Please hold a 48 g battery pack, 43 x 30 x 17 mm, flat under a robot's deck, so that it cannot rattle and comes out with a screwdriver.

Datum: midway between two M3 inserts in the deck's underside, 57 apart along x; y runs to the rear. The pack's middle is at y 3.5. Above it, a foam pad 4 mm thick is glued to the deck. In front stands a caster with a round rim of 29.5, its middle at y -18 and its top 24.2 below the deck. Behind are two motors. Their front sides are at y 20, their tops 2 below the deck, and the gap between their ends is 51.8. Neither caster nor motors may have to come off. The pack therefore leaves backwards between the motors, then down. Ten robots a year.

Height decides this part. The pack needs 17, and the foam should stay squeezed to stop rattle, so the inside is 19.6 deep and the pad is pressed from 4 to 2.6. With a 2 mm floor the cradle ends 21.6 below the deck, 2.6 above the caster. It can drop 2 and still slide.

A full box would be heavier and no better. Instead an 11 mm wide stirrup holds the pack's ends, and a cross strip with 5 mm lips holds its long sides, all with 0.4 play. Slid back 11.5, the front lip clears the caster's rim by about 0.8, and the screw ears stop 3 short of the motors. The 43 mm pack passes between them.

The cradle is printed in PETG on its floor, with supports only under the ears. These are 2.4 thick, for short M3 screws.

CAD program (FreeCAD, mm):

```python
"""Battery cradle. A stirrup with two ears and two lips. z = 0 lies on the deck's underside, and y = 0 between the screws."""

import FreeCAD as App
import Part
from FreeCAD import Vector

SIDES = (1, -1)  # left, right
M3_CLEAR = 3.4
BATTERY, BATTERY_Y = (43, 30, 17), -28.5
PAD = (36, 20, 4)
PAD_SQUEEZE = 1.4
CRADLE_T, CRADLE_W, CRADLE_PLAY, CRADLE_LIP, CRADLE_EAR_T = 2, 11, 0.4, 5, 2.4
CRADLE_DEPTH = BATTERY[2] + PAD[2] - PAD_SQUEEZE
CRADLE_SCREW_X = 28.5
CRADLE_SCREW_Y = -32


def box(length, width, height, y, z):
    """A box centred on x = 0 and on y, with its underside at z."""
    return Part.makeBox(length, width, height, Vector(-length / 2, y - width / 2, z))


long, wide, pack_y = BATTERY[0] + 2 * CRADLE_PLAY, BATTERY[1] + 2 * CRADLE_PLAY, BATTERY_Y - CRADLE_SCREW_Y
bottom = -CRADLE_DEPTH - CRADLE_T

stirrup = box(long + 2 * CRADLE_T, CRADLE_W, CRADLE_DEPTH + CRADLE_T, 0, bottom)
lips = box(CRADLE_W, wide + 2 * CRADLE_T, CRADLE_T + CRADLE_LIP, pack_y, bottom)
ears = box(2 * CRADLE_SCREW_X + 9, CRADLE_W, CRADLE_EAR_T, 0, -CRADLE_EAR_T)
ears = ears.makeFillet(3, [e for e in ears.Edges if e.BoundBox.ZLength > CRADLE_EAR_T / 2])
cradle = stirrup.multiFuse([lips, ears])

cradle = cradle.cut(box(long, wide, CRADLE_DEPTH, pack_y, -CRADLE_DEPTH))
for s in SIDES:
    cradle = cradle.cut(Part.makeCylinder(M3_CLEAR / 2, CRADLE_EAR_T + 2, Vector(s * CRADLE_SCREW_X, 0, -CRADLE_EAR_T - 1)))

result = cradle.removeSplitter()
Part.show(result)
```
